A pallet jack's fork rides on rollers at the ends of swinging cranks. This part hangs under the fork's top plate and gives one roller its track.

- Roller: 32 mm diameter, 12 mm wide. With the fork down, its axis is 21 mm below the plate's underside.
- As the crank swings, the roller moves from 90 to 61 mm from the crank's pivot, measured along the fork.
- Load: 1.8 kN upward from the roller. The track must also hold the fork down.
- Side float of 1.5 mm each way.
- Sideways from the leg's middle, the crank ends at 58 mm, the roller spans 58.5 to 70.5 mm, and a rail stands at 77 mm.
- At assembly the fork comes straight down, 9 mm toward its tip from its final place, and is then pushed home. Two guide posts, fitted afterwards, keep it there lengthwise.
- One design must serve both sides of a crank. 1600 a year.

The roller has to enter from below and yet be captive afterwards. A closed slot with a mouth does both. The slot is 118 mm long and 32.2 mm high; a 36 mm mouth opens downward at its middle. With the fork 9 mm off its place the roller meets the mouth. Pushing the fork home brings the roller 9 mm off the mouth's middle, where the corner of the slot's lower lip catches it. With the fork down, that happens only after the fork has risen 3 mm off the roller, and the corner then also pushes the fork toward its tip, against the guide posts. From 39 mm of lift on, the roller's lowest point stands over the lip, and the play is 0.2 mm.

Slot and mouth are symmetrical, so one block fits both sides. At the far end of its travel the roller stays 5 mm short of the slot's end.

The slot is blind, 12.5 mm deep in a 16 mm block, and its back wall limits the float. Two M6 threads in the top, 130 mm apart, lie outside the slot.

At full float only 9 mm of the roller bears, and 1.8 kN gives a contact pressure of about 680 MPa. Mild steel would dent, so the block is milled from 16MnCr5, case-hardened in the slot and ground on the loaded face. The threads stay soft.

CAD program (FreeCAD, mm):

```python
"""Track block. The roller enters by the mouth and runs in the blind slot beside it; the block's length lies along x, its top toward +y.
The origin lies in the slot's open face, at the mouth's middle and the height of the roller's axis: 21 below the plate's underside, 59.5 from the leg's middle."""

import FreeCAD as App
import Part
from FreeCAD import Vector

BACK = Vector(0, 1, 0)
PITCH = {3: 0.5, 4: 0.7, 5: 0.8, 6: 1, 8: 1.25, 12: 1.75}
FORK_TOP = 98
SHELL_T = 5
SHELL_UNDER = FORK_TOP - SHELL_T
PIVOT_Z = 72
CRANK_T = 10
CRANK_U = 48
END_PLAY = 0.5
ROLLER_D = 32
ROLLER_W = 12
ROLLER_U = CRANK_U + CRANK_T + END_PLAY
TRACK_LEN, TRACK_W, TRACK_H, TRACK_SLOT, TRACK_MOUTH, TRACK_PLAY, TRACK_FLOAT, TRACK_PITCH, TRACK_R = 146, 16, 45, 118, 36, 0.2, 1.5, 130, 0.5
TRACK_U = CRANK_U + CRANK_T + TRACK_FLOAT
TRACK_DEPTH, MOUTH_TOP = ROLLER_U + ROLLER_W + TRACK_FLOAT - TRACK_U, 2 - ROLLER_D / 2


def drilled(shape, d, depth, places):
    """Holes from each place against BACK."""
    return shape.cut([Part.makeCylinder(d / 2, depth, p, BACK * -1) for p in places])


def tapped(shape, d, depth, places, pitch=None):
    """Blind threads from each place against BACK, over a core hole that is three pitches deeper."""
    pitch = pitch or PITCH[d]
    shape = drilled(shape, d, depth, places)
    return drilled(shape, d - pitch, depth + 3 * pitch, places)


top = SHELL_UNDER - PIVOT_Z
part = Part.makeBox(TRACK_LEN, TRACK_H, TRACK_W, Vector(-TRACK_LEN / 2, top - TRACK_H, -TRACK_W))

r = (ROLLER_D + TRACK_PLAY) / 2
x = TRACK_SLOT / 2 - r
y = -TRACK_PLAY / 2
slot = Part.Face(Part.Wire([
    Part.LineSegment(Vector(-x, y - r, 0), Vector(x, y - r, 0)).toShape(),
    Part.Arc(Vector(x, y - r, 0), Vector(x + r, y, 0), Vector(x, y + r, 0)).toShape(),
    Part.LineSegment(Vector(x, y + r, 0), Vector(-x, y + r, 0)).toShape(),
    Part.Arc(Vector(-x, y + r, 0), Vector(-x - r, y, 0), Vector(-x, y - r, 0)).toShape(),
])).extrude(Vector(0, 0, -TRACK_DEPTH))
slot = slot.makeFillet(TRACK_R, [e for e in slot.Edges if abs(e.CenterOfMass.z + TRACK_DEPTH) < 1e-4])
part = part.cut(slot)

mouth = Part.makeBox(TRACK_MOUTH, MOUTH_TOP + TRACK_H, TRACK_W, Vector(-TRACK_MOUTH / 2, -TRACK_H, -TRACK_W))
mouth = mouth.makeFillet(TRACK_R, [
    e for e in mouth.Edges
    if abs(e.CenterOfMass.y - MOUTH_TOP) < 1e-4 and abs(e.CenterOfMass.z + TRACK_W / 2) < 1e-4
])
part = part.cut(mouth)

part = tapped(part, 6, 14, [Vector(e * TRACK_PITCH / 2, top, -TRACK_W / 2) for e in (-1, 1)])

result = part.removeSplitter()
Part.show(result)
```
